- Grip surface on the palm of a robotic hand: objects are pressed against it and must not slide.
- It lies in a recess 0.8 mm deep in a curved plastic palm, about 41 mm deep and 70 mm wide overall.
- Recess outline, 0.1 mm larger all round than these corners (x across, z from the wrist, radius, mm): (−30.4, 77.2, 10), (0, 82.6, 110), (30.2, 77.2, 8), (29.8, 50, 6), (2, 50, 8.5), (2, 28.8, 9), (−23.6, 28.8, 11). The missing lower corner is the thumb's.
- Four screw heads lie under it, so it must come off for service and go back on.
- Load: up to 100 N on a 12 mm patch. Hands, oil and dust touch it.
- Needed: 300 a year.

The pad has to grip, shrug off oil and peel away from the screws below. NBR does this, and a small press mould gives the curve and the ribs in one shot.

The back follows the recess floor with 0.05 mm left for peelable tape. The face stands 0.6 mm above the palm, so an object meets rubber before plastic. That makes the pad 0.6 + 0.8 − 0.05 = 1.35 mm thick.

One screw needs a deeper seat than the other three. At x = 24, z = 55 the palm already curves back, and on a seat like theirs the outer rim of the M2 head would stand about 0.45 mm above the recess floor, so the pad would ride on it and its tape would lift. The palm's model still has the shallow seat, so its designer is asked to set it 0.6 mm deeper before the pad is made. That puts the head about 0.15 mm below the floor and leaves 1.9 mm of plastic under it. The pad's back stays plain: a pocket 0.6 mm deep in it would leave only 0.35 mm of rubber under the grooves.

Grooves 0.6 mm wide and 0.4 mm deep repeat every 1.9 mm, leaving ribs 1.3 mm wide. These are wider than they are high, so they don't fold over under a sideways pull, and 0.95 mm of rubber stays under each groove to hold the sheet together when it is peeled. The grooves turn a corner round the thumb's notch, so ribs lie across a pull in either direction. They stop short of the outline, which leaves a plain border.

CAD program (CadQuery, mm):

```python
"""Palm pad."""

from math import copysign, cos, dist, hypot, pi, sin, tan
import cadquery as cq

BOND = 0.05                     # peelable tape under the pad
GROOVE_W = 0.6
PALM = [(7.6, 19.8, 19.8, 2), (9.2, 20.7, 19.9, 2), (12, 24.5, 20.1, 2.1), (16, 28.6, 20.3, 2.3), (20, 31.1, 20.4, 2.5), (25, 32.9, 20.5, 2.85),
        (33, 33.7, 20.5, 3.25), (45, 34.7, 20.5, 3.5), (58, 35.7, 20.5, 3.6), (72, 36.3, 20.4, 3.6), (85, 36.5, 20.2, 3.6), (97, 36.5, 20, 3.6)]
BACK_SWELL = [(0, 0), (0, 0), (0.1, 0), (0.2, 0), (0.3, 0), (0.4, 0), (0.4, 0.05), (0.4, 0.15), (0.4, 0.3), (0.5, 0.4), (0.6, 0.4), (0.6, 0.4)]
PALM_PAD = [(-30.4, 77.2, 10), (0, 82.6, 110), (30.2, 77.2, 8), (29.8, 50, 6), (2, 50, 8.5), (2, 28.8, 9), (-23.6, 28.8, 11)]
PAD_SUNK, PAD_PROUD, PALM_GROOVE = 0.8, 0.6, 0.4
PALM_RIB_CENTRE, PALM_RIB_PITCH, PALM_RIBS = (10.5, 41.5), 1.9, 21


def front(y=0):
    """The plane seen from the palm: sketches are (x, z) and grow toward -y."""
    return cq.Workplane("XZ", origin=(0, y, 0))


def outline(plane, corners):
    """A closed line through corners (u, v), or (u, v, radius) where one is round."""
    points, turns = [cq.Vector(*c[:2]) for c in corners], []
    for k, (point, corner) in enumerate(zip(points, corners)):
        before, after = (points[k - 1] - point).normalized(), (points[(k + 1) % len(points)] - point).normalized()
        half, radius = before.getAngle(after) / 2, corner[2] if len(corner) > 2 else 0
        reach = radius / tan(half)
        turns.append((point + before * reach, point + (before + after).normalized() * (radius / sin(half) - radius), point + after * reach) if radius else (point,))
    line = plane.moveTo(turns[0][0].x, turns[0][0].y)
    for k, turn in enumerate(turns):
        if k:
            line = line.lineTo(turn[0].x, turn[0].y)
        if len(turn) > 1:
            line = line.threePointArc(turn[1], turn[2])
    return line.close()


def superellipse(a, b, n, turns):
    return [(a * copysign(abs(cos(t)) ** (2 / n), cos(t)), b * copysign(abs(sin(t)) ** (2 / n), sin(t))) for t in turns]


def evenly(points, count):
    """So many points at even steps along a fine line, without its last."""
    run = [0]
    for a, b in zip(points, points[1:]):
        run.append(run[-1] + dist(a, b))
    spots, i = [], 1
    for s in (run[-1] * k / count for k in range(count)):
        while i < len(run) - 1 and run[i] <= s:
            i += 1
        spots.append((i, s))
    return [tuple(a + (b - a) * (s - run[i - 1]) / (run[i] - run[i - 1]) for a, b in zip(points[i - 1], points[i])) for i, s in spots]


def smooth(rows, steps=40):
    """Fine rows on a curve through the given ones, which never overshoots them."""
    spans = [b[0] - a[0] for a, b in zip(rows, rows[1:])]
    rates = [[(v - u) / h for u, v in zip(a, b)] for a, b, h in zip(rows, rows[1:], spans)]
    slopes = [rates[0], *([2 * p * q / (p + q) if p * q > 0 else 0 for p, q in zip(a, b)] for a, b in zip(rates, rates[1:])), rates[-1]]
    return [tuple((1 + 2 * t) * (1 - t) ** 2 * a + t * (1 - t) ** 2 * h * p + t * t * (3 - 2 * t) * b + t * t * (t - 1) * h * q
                  for a, b, p, q in zip(rows[k], rows[k + 1], slopes[k], slopes[k + 1]))
            for k, h in enumerate(spans) for t in (i / steps for i in range(steps))] + [rows[-1]]


def palm_skin(inset=0):
    """The palm as one solid, or what lies so far inside it."""
    fine, sections = smooth([(*row, *swell) for row, swell in zip(PALM, BACK_SWELL)]), []
    rows = [*evenly(fine, 30), fine[-1]]
    for k, (z, a, b, n, deeper, fuller) in enumerate(rows):
        below, above = rows[max(k - 1, 0)], rows[min(k + 1, len(rows) - 1)]
        flare = hypot(1, (above[1] - below[1]) / (above[0] - below[0]))
        ring = [superellipse(a - inset * flare, b - inset + deeper * (sin(t) > 0), n + fuller * (sin(t) > 0), [t])[0] for t in (pi / 2 + i * pi / 400 for i in range(801))]
        points = [cq.Vector(x, y, z - 0.1 * inset * (k == 0)) for x, y in evenly(ring, 32)]
        sections.append(cq.Wire.assembleEdges([cq.Edge.makeSpline(points, periodic=True, parameters=list(range(33)))]))
    return cq.Workplane(obj=cq.Solid.makeLoft(sections))


def palm_pad_blank():
    """The pad's ribbed face, solid back to y = -8. The ribs run round the thumb's notch like the lines of a palm."""
    x, z = PALM_RIB_CENTRE
    first = x - PALM_PAD[4][0] + 1.3
    bands = []
    for inner in (first + k * PALM_RIB_PITCH for k in range(PALM_RIBS)):
        outer = inner + GROOVE_W
        corners = [(x - outer, 20), (x - outer, z + outer, outer), (40, z + outer), (40, z + inner), (x - inner, z + inner, inner), (x - inner, 20)]
        bands.append(outline(front(-8), corners).extrude(20).val())
    field = outline(front(-8), [(0.985 * u, 55 + 0.97 * (v - 55), r) for u, v, r in PALM_PAD]).extrude(20)
    grooves = (
        cq.Workplane(obj=cq.Compound.makeCompound(bands))
        .intersect(field)
        .cut(palm_skin(PALM_GROOVE - PAD_PROUD))
    )
    return outline(front(-8), PALM_PAD).extrude(22).intersect(palm_skin(-PAD_PROUD)).cut(grooves)


def make_palm_pad():
    return palm_pad_blank().cut(palm_skin(PAD_SUNK - BOND))


result = make_palm_pad()
```
